Inside a robot's wrist, a small pinion drives a countershaft, and this gear sits on that countershaft.

- Pinion: 14 teeth, module 0.8, 20°, profile shift +0.4, face 6 mm wide. Its axis is 28 mm away, and the ratio is 4:1.
- Shaft: Ø8, with a 2 x 2 x 6 key standing 0.8 mm proud.
- Ball bearings sit on both sides, with 7.0 mm between their inner rings. The gear locates them and may touch only the inner rings, Ø10.6 at the smaller one.
- It turns in a pocket of Ø47.5.
- Torque on the shaft: 4.7 N m at the peak, both ways, at up to 150 rpm.
- Play in the mesh shows at the gripper: aim for 0.03 mm.
- The room is sealed and greased for life. 1,500 a year.

4:1 on 14 teeth means 56, and the 28 mm centre distance is the standard one for 70 teeth of module 0.8. So the pinion's +0.4 shift has to be given back here as -0.4. That puts the tips at Ø45.8 and leaves 0.9 mm to the pocket. I thin the teeth by 0.015 mm, this gear's half of the backlash.

The peak load on a tooth is 4.7 / 0.0224 = 210 N. Over a 6 mm face that gives about 930 MPa of contact pressure at the small pinion, too much for soft steel. So I use 42CrMo4: turned, keyway broached, teeth hobbed and hardened, bore ground last.

The toothed rim is 6 mm wide, with a boss of Ø9.8 standing 0.5 proud on each side. They fill the 7 mm and touch only the inner rings. The bore is 0.02 under the shaft, a press fit, so the key isn't left to rattle when the torque reverses.

The part in build123d (millimetres):

```python
"""Spur wheel."""

import math
from build123d import *

KEYS = {14: (5, 10, 3, 2.3), 8: (2, 8, 1.2, 1)}  # DIN 6885 A, by shaft: width and height, length, depth in the shaft and in the hub
DISC_JOINT = -40.5
MODULE = 0.8
SPUR_WHEEL = 56
SHIFT = 0.4
BACKLASH = 0.03
GEAR_X = -40
GEAR_WIDE = 6
DRIVE_SHAFT = 8


def block(place, w, h, z0, z1):
    return Solid.make_box(w, h, z1 - z0, Plane(place * Pos(-w / 2, -h / 2, z0)))


def contour(points):
    """Corners (u, v); a third number breaks that corner with a chamfer."""
    out = []
    for k, (u, v, *chamfered) in enumerate(points):
        for a, b, *_ in (points[k - 1], points[(k + 1) % len(points)]) if chamfered else ():
            t = chamfered[0] / math.hypot(a - u, b - v)
            out.append((u + (a - u) * t, v + (b - v) * t))
        out += [] if chamfered else [(u, v)]
    return out


def section_of(points):
    """Half a turned section, from (radius, z)."""
    return Face(Wire.make_polygon([(r, 0, z) for r, z in contour(points)]))


PRESSURE = math.radians(20)
KEY = (2, 2, GEAR_WIDE)


def polar(r, a):
    return r * math.cos(a), r * math.sin(a)


def spur_outline(teeth, shift):
    """Involute teeth; one points along x."""
    pitch = MODULE * teeth / 2
    base, root, tip = pitch * math.cos(PRESSURE), pitch + MODULE * (shift - 1.25), pitch + MODULE * (shift + 1)

    def half(r):
        a = math.acos(min(base / r, 1))
        return (MODULE * (math.pi / 2 + 2 * shift * math.tan(PRESSURE)) - BACKLASH / 2) / (2 * pitch) + math.tan(PRESSURE) - PRESSURE - math.tan(a) + a

    radii, edges = [root + (tip - root) * k / 6 for k in range(7)], []
    for k in range(teeth):
        a, step = 2 * math.pi * k / teeth, 2 * math.pi / teeth
        rise, fall = [polar(r, a - half(r)) for r in radii], [polar(r, a + half(r)) for r in radii[::-1]]
        edges += [Edge.make_spline([Vector(p) for p in flank]) for flank in (rise, fall)]
        edges += [Edge.make_three_point_arc(*p) for p in ((rise[-1], polar(tip, a), fall[0]), (fall[-1], polar(root, a + step / 2), polar(root, a + step - half(root))))]
    return Face(Wire(edges))


def tip_radius(teeth, shift):
    return MODULE * (teeth / 2 + 1 + shift)


WHEEL_TIP = tip_radius(SPUR_WHEEL, -SHIFT)
WHEEL_SECTION = [(DRIVE_SHAFT / 2 - 0.01, DISC_JOINT, 0.3), (4.9, DISC_JOINT), (4.9, GEAR_X), (WHEEL_TIP, GEAR_X), (WHEEL_TIP, GEAR_X + GEAR_WIDE), (4.9, GEAR_X + GEAR_WIDE), (4.9, GEAR_X + GEAR_WIDE + 0.5),
                 (DRIVE_SHAFT / 2 - 0.01, GEAR_X + GEAR_WIDE + 0.5, 0.3)]
KEYWAY = DRIVE_SHAFT / 2 + KEYS[DRIVE_SHAFT][3]

with BuildPart() as wheel:
    revolve(section_of(WHEEL_SECTION), Axis.Z)
    extrude(Pos(0, 0, GEAR_X) * (Face.make_rect(60, 60) - spur_outline(SPUR_WHEEL, -SHIFT)), GEAR_WIDE, (0, 0, 1), mode=Mode.SUBTRACT)
    add(block(Pos(KEYWAY / 2, 0), KEYWAY, KEY[0], GEAR_X - 1, GEAR_X + GEAR_WIDE + 1), mode=Mode.SUBTRACT)

result = wheel.part
```
